Two opal plastic rings, each carrying a round mirror, lie back to back with a lamp between them. They need an outer frame that holds the stack together for life, gives the head its visible edge and carries its pivots.

Origin at the head's centre, z square to the mirrors, x along the pivot axis.
- Stack: 23.8 mm thick, 226.8 mm across at mid-thickness and 226.5 mm at the faces, outer corners rounded to 1.8 mm. Each face glows from radius 90 outward; cover as little of it as you can.
- Pivots on the x axis, one at each side: a nylon bush enters from outside. Its shank is 9.8 mm across, with flats 8.4 mm apart that face ±z and must not turn. Small barbs on the flats catch inside.
- The bush's 1.2 mm flange sits between the frame and the yoke's end faces at x = ±115.5.

The yoke squeezes the head with 44 N; the head weighs about 0.6 kg. Damp air and daily wiping. 30,000 a year.

The stack goes in from the side and must then be locked without screws on show. So the frame is a hoop of thin strip, and its two lips are rolled over the plastic at assembly.

304 stainless steel, 0.6 mm thick, can be polished and needs no plating, which rolling would crack. The strip is punched flat, rolled, welded and polished.

The outside radius is 114.3 mm: 115.5 less the flange. Inside, 0.3 mm of radial play remains round the plastic. The overall thickness is 25 mm, so the lips close on the 23.8 mm stack without a gap.

Each lip reaches in to radius 111 only. It hides the stack's rounded edge and leaves 21 mm of the glowing band free. The outer corners have a radius of 2.4 mm, which follows the plastic's 1.8 mm.

Two opposite holes, 10 mm across with flats 8.6 mm apart, key the bushes. They are punched in the flat strip, where this is easy.

The model, in FreeCAD:

```python
"""Frame."""

import FreeCAD as App
import Part
from FreeCAD import Vector

PIN_BUSH_D = 10
PIN_BUSH_AF = 8.6
HEAD_R = 114.3
LIP_R = 111
HEAD_HALF, FRAME_T, FRAME_CORNER = 12.5, 0.6, 2.4


def line(start, end):
    return Part.LineSegment(start, end).toShape()


def corner(start, end, centre):
    """Quarter circle from start to end."""
    middle = (start + end) * 0.5 - centre
    middle.normalize()
    middle = centre + middle * (start - centre).Length
    return Part.Arc(start, middle, end).toShape()


def sheet_section(thickness):
    """Half section of the strip, with both lips rolled over."""
    corner_x = HEAD_R - FRAME_CORNER
    corner_z = HEAD_HALF - FRAME_CORNER
    top = Vector(corner_x, 0, corner_z)
    bottom = Vector(corner_x, 0, -corner_z)
    p = [
        Vector(LIP_R, 0, HEAD_HALF),
        Vector(corner_x, 0, HEAD_HALF),
        Vector(HEAD_R, 0, corner_z),
        Vector(HEAD_R, 0, -corner_z),
        Vector(corner_x, 0, -HEAD_HALF),
        Vector(LIP_R, 0, -HEAD_HALF),
        Vector(LIP_R, 0, -HEAD_HALF + thickness),
        Vector(corner_x, 0, -HEAD_HALF + thickness),
        Vector(HEAD_R - thickness, 0, -corner_z),
        Vector(HEAD_R - thickness, 0, corner_z),
        Vector(corner_x, 0, HEAD_HALF - thickness),
        Vector(LIP_R, 0, HEAD_HALF - thickness),
    ]
    return Part.Face(Part.Wire([
        line(p[0], p[1]),
        corner(p[1], p[2], top),
        line(p[2], p[3]),
        corner(p[3], p[4], bottom),
        line(p[4], p[5]),
        line(p[5], p[6]),
        line(p[6], p[7]),
        corner(p[7], p[8], bottom),
        line(p[8], p[9]),
        corner(p[9], p[10], top),
        line(p[10], p[11]),
        line(p[11], p[0]),
    ]))


def bush_seats():
    """Holes for the bush's shank; their flats key the bush to the frame."""
    reach = HEAD_R + 1
    shank = Part.makeCylinder(PIN_BUSH_D / 2, 2 * reach, Vector(-reach, 0, 0), Vector(1, 0, 0))
    flats = Part.makeBox(
        2 * reach, 2 * PIN_BUSH_D, PIN_BUSH_AF, Vector(-reach, -PIN_BUSH_D, -PIN_BUSH_AF / 2)
    )
    return shank.common(flats)


frame = sheet_section(FRAME_T).revolve(Vector(0, 0, 0), Vector(0, 0, 1), 360)
result = frame.cut(bush_seats())
Part.show(result)
```
